Inside the nose pod of a patrol drone, a day camera and a thermal camera must sit side by side and keep their aim, 30° below the horizon, through rotor vibration. Each is 14 mm square and 10 mm long, with an M2 thread in its side; from a datum at the rotors' middle on the airframe's seam (x aft, z up), their centres lie at (−93.4, ±7.8, −3.75) mm. The pod's floor is at z −17.6 and offers M2 screws from below at (−90.65, ±7.8), its fixing tubes, 7.8 mm across, stand at (−84.1, ±19.6), and 200 sets a year are wanted. Aft of x −89 and outboard of y ±15.7, the shell's flange lies over the pod, its underside at z 0.

One block holds both cameras, so their aim relative to each other comes from a single print. It is ASA, printed solid on its foot, which gives the small section stiffness and the inserts firm walls.

The pockets are cut at 30° and are 14.3 mm wide. They have no roof, as the block ends below the cameras' tops. The 0.3 mm of play lies toward the middle. A camera is pressed onto its pocket's floor while one M2 screw through the 1.6 mm cheek draws it outward against that cheek; the screw's grip then keeps it down. Floor and cheek set the position, not the play. A 1 mm wall separates the two.

The foot is 6.1 mm deep, enough for two heat-set inserts, and ends at x −87.6, clear of the pod's tubes. The pockets run right through, so lenses look out at the front and leads leave at the back.

The cheeks' tops end at z −0.3, which leaves 0.3 mm under the shell's flange. At z 0 they would touch it over their last 1.4 mm, and a print that comes out tall would hold the pod off its seat.

The model, in CadQuery:

```python
"""Camera cradle."""

import math
import cadquery as cq

WALL = 1.6  # cheeks
BELLY_Z = -20
PLAY = 0.3
POD_X = -110
POD_FLOOR = 2.4
CAMERA_TILT, CAMERA_Y, CAMERA_BACK = 30, 7.8, 12.5  # below the horizon; off the middle; its middle behind FACET, the pod's sloping front
CAMERA_W = 14
CAMERA_L = 10
CRADLE_FRONT_X, CRADLE_REAR_X, CRADLE_HALF = -93.7, -87.6, CAMERA_Y + CAMERA_W / 2 + WALL
PRINTED_CLEAR = 2.4
INSERT_D = 3
INSERT_L = 3
INSERT_HOLE = 5
CRADLE_SCREWS = [((CRADLE_FRONT_X + CRADLE_REAR_X) / 2, side * CAMERA_Y) for side in (-1, 1)]


def tan(degrees):
    return math.tan(math.radians(degrees))


FACET = cq.Plane(
    origin=(POD_X - BELLY_Z / 2 * tan(CAMERA_TILT), 0, BELLY_Z / 2),
    xDir=(0, 1, 0),
    normal=(-1, 0, -tan(CAMERA_TILT)),
)
CAMERA_MIDDLE = FACET.toWorldCoords((0, 0, -CAMERA_BACK))


def insert_holes(points, z):
    """Holes for heat-set inserts that enter from below at height z."""
    return cq.Workplane("XY", origin=(0, 0, z)).pushPoints(points).circle(INSERT_D / 2).extrude(INSERT_HOLE)


foot_z = BELLY_Z + POD_FLOOR
knee_z, cheek_x = foot_z + INSERT_L + 1, CAMERA_MIDDLE.x - 4

# a camera lies on its pocket's floor, and its screw draws it to the cheek
pockets = (
    cq.Workplane(FACET)
    .workplane(offset=-CAMERA_BACK)
    .pushPoints([(side * (CAMERA_Y - PLAY / 2), -PLAY / 2) for side in (-1, 1)])
    .box(CAMERA_W + PLAY, CAMERA_W + PLAY, 3 * CAMERA_L)
)
screw_hole = (
    cq.Workplane("XZ", origin=CAMERA_MIDDLE.toTuple())
    .circle(PRINTED_CLEAR / 2)
    .extrude(3 * CAMERA_W / 2, both=True)
)

cradle = (
    cq.Workplane("XZ")
    .polyline([
        (CRADLE_FRONT_X, foot_z),
        (CRADLE_REAR_X, foot_z),
        (CRADLE_REAR_X, -PLAY),
        (cheek_x, -PLAY),  # clear of the shell's flange at z 0
        (cheek_x, knee_z + (CRADLE_FRONT_X - cheek_x) / tan(CAMERA_TILT)),
        (CRADLE_FRONT_X, knee_z),
    ])
    .close()
    .extrude(CRADLE_HALF, both=True)
    .cut(pockets)
    .cut(screw_hole)
    .cut(insert_holes(CRADLE_SCREWS, foot_z))
)

result = cradle
```
